A small spring launcher rides on a frame tube of an underwater vehicle, on two of these mounts.

- **Tube:** 25.4 mm diameter, with both ends already closed in by other parts. Count from its axis, up and inboard as the launcher lies: it leans 18° down toward the outside.
- **Cap:** a separate cap embraces the tube's outer half. Its M3 screws pass 18 mm above and below the axis, and 1 mm is left between cap and mount to draw shut.
- **Launcher:** its flat underside, 52 mm wide, lies 27 mm above the axis, with its middle 17 mm inboard. An M3 screw comes down through that middle.
- **Room:** a thruster bracket starts 9 mm from the mount's middle along the tube.

The launcher weighs about 0.5 kg. A hand cocks it with 30 N along the tube, 40 mm above the axis. The mounts work under water. Two are needed a year.

Since the tube's ends are closed in, the mount can't be threaded on. It is half a clamp that meets the tube from inboard, with a saddle above for the launcher.

I print it in PETG, lying flat. The whole outline is then drawn in each layer, and bending from the launcher's weight runs along the layers. Only the light pull of cocking goes across them. It is 12 mm thick, which leaves 3 mm to the thruster bracket.

Behind the tube the wall is 5 mm. The face toward the cap stands back 0.5 mm from the axis, half of the gap that the screws close. The saddle is 52.4 mm wide between two lips 3 mm high, so the launcher can't twist round its single screw. A sloping flank carries the overhanging inboard side down to the clamp.

Printed threads would wear, so three 4 mm holes, 7 mm deep, take heat-set M3 inserts: two for the cap and one under the launcher.

CAD program (CadQuery, mm):

```python
"""Launcher mount. Half a clamp on the frame tube, with a saddle for the launcher. The tube's axis is z; y points up and x outboard."""

import cadquery as cq

SPLIT = 1  # gap that the screws of a split clamp draw shut
INSERT_D = 4
INSERT_HOLE = 7
SIDE_D = 25.4
LAUNCHER_SEAT = (-17, 27)
LAUNCHER_W = 52
MOUNT_T = 12
MOUNT_WALL = 5
MOUNT_HALF = 23
MOUNT_BOLTS = [(-18, 0), (18, 0)]
MOUNT_LIP = 3


def flipped(corners):
    return [(-x, y) for x, y in reversed(corners)]


def both_sides(corners):
    return corners + flipped(corners)


def shifted(spots, y, x=0):
    return [(a + x, b + y) for a, b in spots]


MOUNT_R = SIDE_D / 2 + MOUNT_WALL

seat, foot, (x, z) = LAUNCHER_W / 2 + 0.2, LAUNCHER_W / 2 + MOUNT_LIP, LAUNCHER_SEAT
saddle = [(foot, -MOUNT_LIP), (foot, MOUNT_LIP), (seat, MOUNT_LIP), (seat, 0)]
body = [(-MOUNT_R, 0), (-MOUNT_R, -MOUNT_HALF), (-SPLIT / 2, -MOUNT_HALF), (-SPLIT / 2, z - MOUNT_LIP)]
tube = cq.Workplane("XY").circle(SIDE_D / 2).extrude(MOUNT_T, both=True)

mount = (
    cq.Workplane("XY")
    .polyline(shifted(both_sides(saddle), z, x) + body)
    .close()
    .extrude(MOUNT_T / 2, both=True)
    .edges(cq.selectors.NearestToPointSelector((-MOUNT_R, -MOUNT_HALF, 0)))
    .fillet(8)
    .cut(tube)
    .copyWorkplane(cq.Workplane("YZ", origin=(-SPLIT / 2, 0, 0)))
    .pushPoints(MOUNT_BOLTS)
    .hole(INSERT_D, INSERT_HOLE)
    .copyWorkplane(cq.Workplane("ZX", origin=(x, z, 0)))
    .pushPoints([(0, 0)])
    .hole(INSERT_D, INSERT_HOLE)
)

result = mount
```
